- Carries a wheel axle through the 5 mm side plate of an outdoor robot, and slides to tension its drive belt.
- Datum: plate's outer face on the axle's line, outboard positive.
- Bearings, both 47 mm outside: one 18 mm wide from -59.5 to -41.5, one 14 mm wide from 35 to 49. A 47 x 7 mm shaft seal ends at 57. A 25 mm spacer tube joins the inner rings.
- The plate has a slot 56.2 mm wide that allows ±3 mm of travel fore and aft, and M6 nuts at (±42, ±24). The flange is bedded on the plate in liquid sealant, all round the slot.
- An M8 set screw, 8 mm off the plate, pushes the housing along the travel.
- Belt pull: up to 4.4 kN at -82.5.
- The wheel's flange turns from 59 outward. The robot's underside is 35 mm below the axle, and nothing may hang lower.
- Rain and mud; 500 a year.

The belt pulls beyond the inner bearing, so that bearing takes 4.4 x 124.5 / 92.5 = 5.9 kN and bends the barrel at the plate with about 300 N m. A barrel of 55.8 mm outside and 41 mm inside has 12,000 mm³, so the stress is 25 MPa. 6061-T6 is ample, and light.

Everything but the flange's cuts is round, so I turn it from bar. The seats open towards the two ends, with the 41 mm bore between them as shoulders. The inner seat is 0.1 mm longer than its bearing, so the spacer alone sets the distance. The outer seat also holds the seal.

The flange is 116 mm across and 12 mm thick, which gives the set screw an edge to push on. Its full radius of 58 mm would hang below the robot, so two flats are milled 33 mm from the axis. Four milled slots, 6.6 mm wide with 6 mm of travel, let it slide past the fixed nuts. Black anodising protects it, with the seats masked.

The part in FreeCAD (millimetres):

```python
"""Long bearing housing. Z runs outboard along the axle from the robot's middle plane, so the plate's outer face is at Z = 210; X is fore and aft."""

import FreeCAD as App
import Part
from FreeCAD import Vector

TUB_Y = 210
PULLEY_FACE = 38
PULLEY_FLANGE = 1.5
PULLEY_BOSS = (28, 4)
TRACK_MID, TRACK_GAP = 148, PULLEY_FACE + 2 * PULLEY_FLANGE  # from the robot's middle plane
TRACKS = {way: TRACK_MID + way * TRACK_GAP / 2 for way in (-1, 1)}
TIGHT = 0.01
LEAD_IN = 0.5
BEARING_OUT = 245
INNER_W = 18
BEARING_D = 47
SHOULDER_D = 41
SEAT_FLOAT = 0.1
BEARING_IN = {way: z + PULLEY_FACE / 2 + PULLEY_BOSS[1] for way, z in TRACKS.items()}  # each inner bearing stands against its pulley
HOUSING_OUT = 267
HOUSING_D = 56
FLANGE_D, FLANGE_T, FLANGE_FLAT, FLANGE_SLOT, FLANGE_HOLES = 116, 12, 33, 6.6, [(x, y) for x in (-42, 42) for y in (-24, 24)]  # the slots lie so far out that a collet nut passes the nose
TAKE_UP = 3
HOUSING_SKIN = {way: [(HOUSING_D / 2 - 0.1 - LEAD_IN, z - LEAD_IN), (HOUSING_D / 2 - 0.1, z), (HOUSING_D / 2 - 0.1, TUB_Y), (FLANGE_D / 2, TUB_Y), (FLANGE_D / 2, TUB_Y + FLANGE_T),
                      (HOUSING_D / 2, TUB_Y + FLANGE_T), (HOUSING_D / 2, HOUSING_OUT - 1), (HOUSING_D / 2 - 1, HOUSING_OUT)] for way, z in BEARING_IN.items()}
SEAT_R = (BEARING_D - TIGHT) / 2
INNER_SEAT = {way: [(SEAT_R + LEAD_IN, z - LEAD_IN), (SEAT_R, z), (SEAT_R, z + INNER_W + SEAT_FLOAT), (SHOULDER_D / 2, z + INNER_W + SEAT_FLOAT)] for way, z in BEARING_IN.items()}
OUTER_SEAT = [(SEAT_R + LEAD_IN, HOUSING_OUT), (SEAT_R, HOUSING_OUT - LEAD_IN), (SEAT_R, BEARING_OUT), (SHOULDER_D / 2, BEARING_OUT)]
way = -1


def slot(x, y):
    r = FLANGE_SLOT / 2
    left, right = x - TAKE_UP, x + TAKE_UP
    edges = [
        Part.LineSegment(Vector(left, y - r, TUB_Y), Vector(right, y - r, TUB_Y)).toShape(),
        Part.Arc(Vector(right, y - r, TUB_Y), Vector(right + r, y, TUB_Y), Vector(right, y + r, TUB_Y)).toShape(),
        Part.LineSegment(Vector(right, y + r, TUB_Y), Vector(left, y + r, TUB_Y)).toShape(),
        Part.Arc(Vector(left, y + r, TUB_Y), Vector(left - r, y, TUB_Y), Vector(left, y - r, TUB_Y)).toShape(),
    ]
    return Part.Face(Part.Wire(edges)).extrude(Vector(0, 0, FLANGE_T))


points = [Vector(r, 0, z) for r, z in HOUSING_SKIN[way] + OUTER_SEAT + INNER_SEAT[way][::-1]]
profile = Part.Face(Part.makePolygon(points + points[:1]))
body = profile.revolve(Vector(0, 0, 0), Vector(0, 0, 1), 360)

# flats keep the ground clearance
flats = [Part.makeBox(FLANGE_D, 30, FLANGE_T, Vector(-FLANGE_D / 2, y, TUB_Y)) for y in (-FLANGE_FLAT - 30, FLANGE_FLAT)]
slots = [slot(x, y) for x, y in FLANGE_HOLES]
body = body.cut(flats + slots).removeSplitter()

result = body
Part.show(result)
```
